- Turns the outermost of several concentric shafts in a robot's forearm, and holds the rear bearing of the next shaft inside it.
- Datum: rear tip of the outer shaft, z toward the wrist, mm.
- Outer shaft: 50 mm across, 8 × 7 low key (3 mm proud) from z 2 to 27. Its 6010 bearing starts at z 32; a circlip on the rear side of that leaves 66 mm free.
- Pinion: module 2, 30 teeth, 20°, axis 95 mm away, teeth from z −19 to 1.
- Inner shaft's 6206 bearing (62 × 16), z −18 to −2, to be held both ways; it goes in from the rear.
- Room: 146 mm across; another wheel's teeth end at z −33, and its hub, at most 48 mm across, runs on to the 6206.
- 85 N m peak, reversing, 1,420 rpm, grease.
- 300 a year.

The pinion's 30 teeth and the 95 mm distance call for 65 here, with tips at 134 mm. The pinion sits behind the end of the outer shaft, so the gear becomes a cup: its hub grips the shaft, and its toothed rim reaches back over the inner shaft's bearing.

That bearing lies directly under the 18 mm wide teeth. A 2 mm step stops it at the front, and a circlip groove holds it at the rear. Bearing tables allow a bore of 56.4 mm at most in the step: at 58 mm, only 0.5 mm would bear past its 0.5 mm chamfer and the bearing's 1 mm corner. So the step is bored 55 mm, which makes 56 mm over the chamfer, and 2 mm bears. The keyway is broached on through it, 0.8 mm deep there. The tooth force is 85 / 0.065 = 1,300 N.

The hub is 32 mm long on the shaft and 74 mm across. Its last 11 mm narrow to 60 mm, so that it passes the circlip and bears only on the 6010's inner ring. This neck leaves just 1.7 mm over the keyway, and 1.4 mm at its corners, so most of the key works in the thick hub behind it. The key carries 85 / 0.025 = 3,400 N, about 70 MPa on its side.

A set screw on the key stops the gear from sliding. It is 16MnCr5, turned, hobbed, broached, case-hardened, and ground in both bores and on the tooth flanks. The neck is masked from the carburizing: a case of 0.4 mm from both sides would leave only 0.6 mm of tough core at the keyway's corners.

The part in build123d (millimetres):

```python
"""Roll gear. z = 0 is its rear face, which lies at z -25 from the brief's datum, the outer shaft's rear tip; z runs toward the wrist in both."""

from functools import cache
from math import acos, atan2, cos, degrees, hypot, pi, radians, sin, tan
from typing import NamedTuple
from build123d import *

LEAD_IN = 0.5
SNUG = 0.01
PITCH = {3: 0.5, 4: 0.7, 5: 0.8, 6: 1, 8: 1.25, 10: 1.5, 12: 1.75, 16: 2, 24: 1.5}  # M24 is the fine thread of a panel socket
TAP_DRILL = {3: 2.5, 4: 3.3, 5: 4.2, 6: 5, 8: 6.8, 10: 8.5, 12: 10.2, 16: 14, 24: 22.5}
HEAD = {3: (5.5, 2.5), 4: (7, 3), 5: (8.5, 4), 6: (10, 5), 8: (13, 6), 10: (16, 8), 12: (18, 10), 16: (24, 14)}  # ISO 4762: head, key
SUNK_HEAD = 2.24  # ISO 10642: the head is so many diameters across
KEY = {15: (5, 5, 3), 20: (6, 6, 3.5), 24: (8, 7, 4), 30: (8, 5, 3.1), 35: (10, 8, 5), 50: (8, 7, 4)}  # DIN 6885: width, height, depth in the shaft; the hollow shafts 30 and 50 take low keys
RING_LEAD = (1.2, 30)  # lead-in of a seat that an O-ring enters: width and angle
BACKLASH = 0.04  # off each tooth, so 0.08 a mesh; the flanks are ground after hardening
WAY = {"+X": Vector(1, 0, 0), "-X": Vector(-1, 0, 0), "+Y": Vector(0, 1, 0), "-Y": Vector(0, -1, 0), "+Z": Vector(0, 0, 1), "-Z": Vector(0, 0, -1)}


def polar(r, angle, at=(0, 0)):
    return at[0] + r * cos(radians(angle)), at[1] + r * sin(radians(angle))


def point(side, level, spot=(0, 0)):
    """A spot is (y, z) on a face that looks along X, (x, z) along Y and (x, y) along Z."""
    a, b = spot
    return Vector({"X": (level, a, b), "Y": (a, level, b), "Z": (a, b, level)}[side[1]])


def facing(side, level, spot=(0, 0), turn=0):
    """The place on that spot whose z points to that side."""
    return Plane(point(side, level, spot), x_dir=(0, 1, 0) if side[1] == "X" else (1, 0, 0), z_dir=WAY[side]).location * Rot(0, 0, turn)


def rounded(*corners):
    """The circles that round the corners (a, b, radius) of an anticlockwise polygon; hollow corners get a negative radius."""
    circles = []
    for k, (a, b, r) in enumerate(corners):
        back, on = ((Vector(*c[:2]) - Vector(a, b)).normalized() for c in (corners[k - 1], corners[(k + 1) % len(corners)]))
        centre = Vector(a, b) + (back + on) * (r / abs(back.cross(on).Z))
        circles.append((centre.X, centre.Y, r if on.cross(back).Z > 0 else -r))
    return circles


def oblong(a0, a1, b0, b1, r):
    return rounded((a0, b0, r), (a1, b0, r), (a1, b1, r), (a0, b1, r))


def arcs(circles, grow=0):
    """Start, middle and end of each arc of the line that is wrapped anticlockwise round the circles."""
    normals = [atan2(q[1] - p[1], q[0] - p[0]) - acos((p[2] - q[2]) / hypot(q[0] - p[0], q[1] - p[1])) for p, q in zip(circles, circles[1:] + circles[:1])]
    out = []
    for k, (a, b, r) in enumerate(circles):
        sweep = (normals[k] - normals[k - 1]) % (2 * pi) - 2 * pi * (r < 0)
        out.append([polar(r + grow, degrees(normals[k - 1] + sweep * t), (a, b)) for t in (0, 0.5, 1)])
    return out


def sketch(circles, axis, level, grow=0):
    """That outline as a face across the axis."""
    bows = [[point("+" + axis, level, p) for p in arc] for arc in arcs(circles, grow)]
    edges = []
    for bow, following in zip(bows, bows[1:] + bows[:1]):
        if (bow[0] - bow[1]).length > 1e-6:
            edges.append(Edge.make_three_point_arc(*bow))
        edges.append(Edge.make_line(bow[2], following[0]))
    return Face(Wire(edges))


def prism(circles, axis, start, end, draft=0, edge=0, both=False):
    """The outline drawn from start to end, narrowing by the draft, with the far edge (or both) rounded."""
    if draft:
        solid = Solid.make_loft([sketch(circles, axis, level, -abs(level - start) * tan(radians(draft))).outer_wire() for level in (start, end)], ruled=True)
    else:
        solid = Solid.extrude(sketch(circles, axis, start), WAY["+" + axis] * (end - start))
    if edge:
        ends = solid.edges().group_by({"X": Axis.X, "Y": Axis.Y, "Z": Axis.Z}[axis])[:: 1 if end > start else -1]
        solid = solid.fillet(edge, list(ends[-1]) + list(ends[0]) * both)
    return solid


def turned(profile, place=Location()):
    """Revolves (diameter, z) corners about the place's z axis; a third number rounds that corner."""
    if any(len(p) > 2 for p in profile):
        section = sketch(rounded(*[(p[0] / 2, p[1], p[2] if len(p) > 2 else 0) for p in profile]), "Y", 0)
    else:
        section = Face(Wire.make_polygon([(d / 2, 0, z) for d, z in profile]))
    return place * Solid.revolve(section, 360, Axis.Z)


def steps(start, *rows, lead=LEAD_IN):
    """A stepped outside or bore from rows (diameter, end). Corners that stand out are chamfered; lead is negative for a bore."""
    line, sign = [], 1 if lead > 0 else -1
    for k, (d, end) in enumerate(rows):
        before, after = (sign * (d - rows[n][0]) if 0 <= n < len(rows) else 9 for n in (k - 1, k + 1))
        first, last = (min(abs(lead), max(rise, 0) / 2) * (d > 0) for rise in (before, after))
        line += [(d - 2 * sign * first, start), (d, start + first), (d, end - last), (d - 2 * sign * last, end)]
        start = end
    return [p for k, p in enumerate(line) if k == 0 or hypot(p[0] - line[k - 1][0], p[1] - line[k - 1][1]) > 1e-6]


class Round(NamedTuple):
    """A lathe piece: outside and bore as (diameter, z) from its low end to its high end."""
    outside: list
    bore: list

    def solid(self):
        return turned(self.outside + self.bore[::-1])


def lathe(outside, bore=None, start=0):
    return Round(steps(start, *outside), steps(start, *(bore or [(0, outside[-1][1])]), lead=-LEAD_IN))


class Cut(NamedTuple):
    """One machined feature on the face that looks to side, repeated on its spots."""
    kind: str
    side: str
    level: float
    spots: list
    d: float = 0
    depth: float = 0
    cored: float = 0  # the hole that is there before
    size: int = 0  # the screw
    sink: float = 0  # depth of its counterbore
    outline: list = None
    pitch: float = 0
    deep: float = 0  # how deep the tap drill goes from the face, if that is set apart from the thread
    sealed: bool = False  # an O-ring enters it
    frame: Location = Location()  # for a hole that lies along no axis


def lead_of(cut):
    """Width and depth of the lead-in."""
    width, angle = RING_LEAD if cut.sealed else (LEAD_IN, 45)
    return width, width / tan(radians(angle))


def drilled(side, level, spots, d, depth):
    return Cut("drilled", side, level, spots, d, depth)


def mouth(cut, spot=None):
    return cut.frame * facing(cut.side, cut.level, spot or cut.spots[0])


def tap_drill(cut):
    return TAP_DRILL[cut.size] if cut.pitch == PITCH[cut.size] else cut.size - cut.pitch


def sink_d(size):
    return HEAD[size][0] + 1


def drill_depth(cut):
    return cut.deep or cut.depth + (2.5 * cut.pitch if cut.kind == "tapped" else 1 if cut.kind == "reamed" else 0)


def room(cut):
    """The solids that a feature takes away."""
    sign, axis = (1 if cut.side[0] == "+" else -1), cut.side[1]
    if cut.outline:
        return [prism(cut.outline, axis, cut.level, cut.level + sign * cut.depth * (1 if cut.kind == "flat" else -1))]
    wall = [(cut.d, -cut.depth), (cut.d, 0)]
    if cut.kind == "faced":
        wall = [(cut.d, 0), (cut.d, cut.depth)]
    elif cut.kind in ("seat", "reamed"):
        width, depth = lead_of(cut)
        wall = [(cut.d, -cut.depth), (cut.d, -depth), (cut.d + 2 * width, 0)]
    elif cut.kind == "tapped":
        wall = [(tap_drill(cut), -drill_depth(cut)), (tap_drill(cut), -cut.depth)] + wall
    elif cut.kind == "countersunk":
        wall = [wall[0], (cut.d, (cut.d - SUNK_HEAD * cut.size) / 2), (SUNK_HEAD * cut.size, 0)]
    elif cut.sink:
        wall = [wall[0], (cut.d, -cut.sink), (sink_d(cut.size), -cut.sink), (sink_d(cut.size), 0)]
    tool = turned([(0, wall[0][1]), *wall, (0, wall[-1][1])])
    return [mouth(cut, spot) * tool for spot in cut.spots]


def machine(cuts):
    for cut in cuts:
        add(room(cut), mode=Mode.SUBTRACT)


def keyway_top(d):
    return d / 2 + KEY[d][1] - KEY[d][2] + 0.3


def keyway(d, start, end):
    """The slot in a hub of that bore, toward +x."""
    return prism(oblong(0, keyway_top(d), -KEY[d][0] / 2, KEY[d][0] / 2, 0), "Z", start, end)


def half_tooth(module, teeth, play, r):
    """Half the angle that a 20 degree involute tooth takes at that radius."""
    pitch, involute = module * teeth / 2, lambda a: tan(a) - a
    return (pi * module / 2 - play) / (2 * pitch) + involute(radians(20)) - involute(acos(min(pitch * cos(radians(20)) / r, 1)))


def flank(module, teeth, play):
    """Radius and half angle of a tooth at three heights."""
    pitch = module * teeth / 2
    low = max(pitch * cos(radians(20)), pitch - 1.25 * module)
    return [(r, half_tooth(module, teeth, play, r)) for r in (low + (pitch + module - low) * t for t in (0, 0.35, 1))]


def tooth_gaps(module, teeth):
    """All that the hob takes from the blank's rim; a tooth stands on +x."""
    side, root, edges = flank(module, teeth, BACKLASH), module * (teeth / 2 - 1.25), []
    for k in range(teeth):
        middle, foot = 360 * k / teeth, degrees(side[0][1])
        rising, falling = [polar(r, middle - degrees(h)) for r, h in side], [polar(r, middle + degrees(h)) for r, h in side[::-1]]
        floor = [polar(root, middle + foot), polar(root, middle + 360 / teeth - foot)] if side[0][0] > root + 0.01 else []
        chain = [falling[2], *floor, polar(side[0][0], middle + 360 / teeth - foot)]
        tip = [rising[2], polar(side[2][0] + 0.3, middle), falling[0]]
        edges += [Edge.make_three_point_arc(*rising), *map(Edge.make_line, tip, tip[1:]), Edge.make_three_point_arc(*falling), *map(Edge.make_line, chain, chain[1:])]
    return Face(Wire.make_circle(side[2][0] + 5), [Wire(edges)])


def hob(module, teeth, start, end):
    extrude(Pos(0, 0, start) * tooth_gaps(module, teeth), end - start, dir=(0, 0, 1), mode=Mode.SUBTRACT)


def tip_d(module, teeth):
    return module * (teeth + 2)


BEARINGS = {"6002": (15, 32, 9), "6201": (12, 32, 10), "6202": (15, 35, 11), "6903": (17, 30, 7), "30202": (15, 35, 11.75), "6006": (30, 55, 13), "6206": (30, 62, 16), "6009": (45, 75, 16), "6010": (50, 80, 16),
            "6818": (90, 115, 13)}


class Clip(NamedTuple):
    """A circlip: its groove's diameter and width, its own thickness, and how far its back and its lugs stand out; negative in a bore."""
    d: float
    width: float
    thick: float
    back: float
    lug: float


class Motor(NamedTuple):
    frame: float
    flats: float
    flange: float
    length: float
    brake: float
    cap_d: float
    cap: float
    pilot: float
    pcd: float
    screw: int
    shaft: int
    out: float
    rotor: float
    stack: tuple  # where the stator's iron and the magnets begin and end
    end_turns: float
    post: float  # height of the power socket
    plug: float


MAIN = Motor(176, 110, 18, 220, 60, 90, 36, 114.3, 200, 12, 35, 79, 92, (-142, -40), 14, 28, 38)
SMALL = Motor(130, 78, 12, 132, 40, 70, 26, 110, 145, 8, 24, 50, 66, (-90, -24), 6, 8, 28)  # standard 180 and 130 servo flanges
MOTOR_PILOT = 4
SWIVEL_MODULE = 2.5
SWIVEL_TEETH = 25


class Gear(NamedTuple):
    """A hobbed spur gear with a keyed bore."""
    module: float
    teeth: int
    start: float
    end: float
    blank: Round
    shaft: int
    keyed: tuple
    set_screw: float = 0  # its height; it bears on the key
    grooves: tuple = ()  # in its bore: diameter, middle, width


def pinion(motor, module, teeth, start, width, hub, bearing_z=0):
    """Pushed on a motor's shaft up to the shoulder; start, and the seat of an outboard bearing, are measured from there."""
    fitted, end, relief = motor.out - MOTOR_PILOT - 2, start + width, 2 * keyway_top(motor.shaft) + 1.4
    bores = [(motor.shaft, fitted), (relief, bearing_z), (BEARINGS["6202"][1] - SNUG, end)] if bearing_z else [(motor.shaft, fitted), (relief + 2, end)] if end > fitted + 20 else [(motor.shaft, end)]
    return Gear(module, teeth, start, end, lathe([(hub, start), (tip_d(module, teeth), end)], bores), motor.shaft, (0, bores[0][1]), min(start / 2 + 3, 24))


SWIVEL_PINION = pinion(MAIN, SWIVEL_MODULE, SWIVEL_TEETH, 57, 29, 55)
SET_SCREW = 6


def set_screw_hole(gear):
    hub = next(d for d, z in gear.blank.outside if z > gear.set_screw) / 2
    return drilled("+X", hub, [(0, gear.set_screw)], SET_SCREW, hub - gear.shaft / 2)


@cache
def gear_part(name):
    gear = GEARS[name]
    with BuildPart() as part:
        add(gear.blank.solid())
        hob(gear.module, gear.teeth, gear.start, gear.end)
        if gear.shaft:
            add(keyway(gear.shaft, *gear.keyed), mode=Mode.SUBTRACT)
        if gear.set_screw:
            machine([set_screw_hole(gear)])
        for clip_groove in gear.grooves:
            add(turned_groove(*clip_groove, inside=True), mode=Mode.SUBTRACT)
    return part.part


def turned_groove(d, middle, width, inside=False):
    other = 0 if inside else d + 8
    return turned([(d, middle - width / 2), (other, middle - width / 2), (other, middle + width / 2), (d, middle + width / 2)])


SPUR_MODULE, SPUR_CENTRES, SPUR_WIDTH = 2, 95, 18
WRIST_PLATE_X = (95, 112)
SHAFT_TEETH = {4: 65, 5: 50, 6: 45}
MESH_X = {4: 186, 5: 153, 6: 118}
PINION_X = WRIST_PLATE_X[0] + MOTOR_PILOT + 2
ROOT_BEARING_X = 236
ROLL_CLIP = Clip(65, 2.15, 2, -5.5, -7.3)
ROLL_COLLAR = 7
PINION_BEARING_X = MESH_X[4] + 4
OUTER_D, MIDDLE_D, INNER_D = 50, 30, 15


def wrist_pinion(n):
    return pinion(SMALL, SPUR_MODULE, SPUR_CENTRES - SHAFT_TEETH[n], MESH_X[n] - 1 - PINION_X, SPUR_WIDTH + 2, 46, (PINION_BEARING_X - PINION_X) * (n == 4))


def shaft_gear(n, before, after, bores, shaft, keyed):
    teeth, start = SHAFT_TEETH[n], before[-1][1] if before else 0
    return Gear(SPUR_MODULE, teeth, start, start + SPUR_WIDTH, lathe([*before, (tip_d(SPUR_MODULE, teeth), start + SPUR_WIDTH), *after], bores), shaft, keyed)


CHEEK_TEETH = 25
CHEEK_GEAR_WIDTH = 14
ROLL_KEYED = (ROLL_COLLAR + SPUR_WIDTH, ROLL_COLLAR + ROOT_BEARING_X - MESH_X[4])
ROLL_GROOVE = (ROLL_CLIP.d, ROLL_COLLAR - ROLL_CLIP.width / 2, ROLL_CLIP.width)
GEARS = {
    "Swivel pinion": SWIVEL_PINION,
    "Roll pinion": wrist_pinion(4),
    "Bend pinion": wrist_pinion(5),
    "Twist pinion": wrist_pinion(6),
    "Roll gear": shaft_gear(4, [(74, ROLL_COLLAR)], [(74, ROLL_KEYED[1] - 11), (60, ROLL_KEYED[1])], [(BEARINGS["6206"][1] - SNUG, ROLL_COLLAR + BEARINGS["6206"][2]), (55, ROLL_KEYED[0]), (OUTER_D, ROLL_KEYED[1])],
                            OUTER_D, (0, ROLL_KEYED[1]))._replace(set_screw=ROLL_KEYED[0] + 12, grooves=(ROLL_GROOVE,)),  # the keyway runs on through the bearing's step
    "Bend gear": shaft_gear(5, [], [(48, 22), (42, 33)], [(MIDDLE_D, 33)], MIDDLE_D, (0, 33)),
    "Twist gear": shaft_gear(6, [(19, 6)], [(32, 35)], [(INNER_D, 35)], INNER_D, (0, 35))._replace(set_screw=29),
    "Idler": Gear(SPUR_MODULE, CHEEK_TEETH, 0, CHEEK_GEAR_WIDTH, lathe([(tip_d(SPUR_MODULE, CHEEK_TEETH), CHEEK_GEAR_WIDTH)], [(BEARINGS["6201"][1] - SNUG, 12), (27, CHEEK_GEAR_WIDTH)]), 0, ()),
}

result = gear_part('Roll gear')
```
